- Two of these hang a robot's suspension shaft under its chassis plate; 100 a year.
- The shaft is 14.96 mm in diameter and does not turn. Its axis runs across the robot, 13 mm below the plate's underside.
- The plate is 4 mm thick. M6 screws pass up through it into posts, 14 mm ahead of and 14 mm behind the shaft's axis.
- On the outboard side a bush flange of 23 mm diameter runs against the block.
- The shaft must neither turn nor slide.
- A bump lifts the shaft with 800 N; a hard start or stop pushes it along the robot with 180 N.
- Room below the plate: 40 mm, for floor clearance.

The bore has to be true, and so do two faces: the top, which holds the bore parallel to the plate, and the outboard side, which the bush flange rubs on. I mill the top parallel to the bore and the outboard side square to it, the latter smooth to Ra 0.8; the rest can be as sawn. I cut the block from aluminium flat to 20 x 44 x 30 mm, drill it, and ream the bore to 15 H7. At 800 N the shaft presses on it with 800/(15 × 20) = 2.7 MPa, so it needs no bush. A 0.5 mm lead-in at both ends lets the long shaft find its way in.

The M6 holes go right through from below, so the screws clamp the block to the plate and into the posts. At 28 mm pitch they leave 3.2 mm of wall beside the bore.

Below the bore there are 9.5 mm of metal. They take an M5 set screw that locks the shaft from underneath, within reach once the plate is on. The flat outboard side serves as the thrust face for the bush flange.

CAD program (OpenSCAD, mm):

```openscad
// Pivot block.

$fn = 96;

CLEAR = 6.6;  // clearance hole for M6
PLATE_Z = 70;
PIVOT_Z = 57;
PIVOT_D = 15;
BLOCK = [20, 44, 30];
BLOCK_SCREW_PITCH = 28;
BLOCK_LEAD_IN = 0.5;
SET_SCREW_D = 5;
eps = 0.01;

wide = BLOCK[0];
bore = PIVOT_Z - PLATE_Z;

// The pivot's bore along x, with a 45 degree lead-in at both ends.
module pivot_bore() {
    r = PIVOT_D / 2;
    inner = wide / 2 - BLOCK_LEAD_IN;
    outer = wide / 2 + eps;
    mouth = r + BLOCK_LEAD_IN + eps;

    rotate([0, 90, 0])
        rotate_extrude()
            polygon([
                [0, -outer], [mouth, -outer], [r, -inner],
                [r, inner], [mouth, outer], [0, outer]
            ]);
}

difference() {
    translate([-wide / 2, -BLOCK[1] / 2, -BLOCK[2]])
        cube(BLOCK);

    translate([0, 0, bore])
        pivot_bore();  // H7

    for (side = [-1, 1])
        translate([0, side * BLOCK_SCREW_PITCH / 2, -BLOCK[2] - eps])
            cylinder(d = CLEAR, h = BLOCK[2] + 2 * eps);

    translate([0, 0, bore - BLOCK[2]])
        cylinder(d = SET_SCREW_D, h = BLOCK[2]);  // for the set screw
}
```
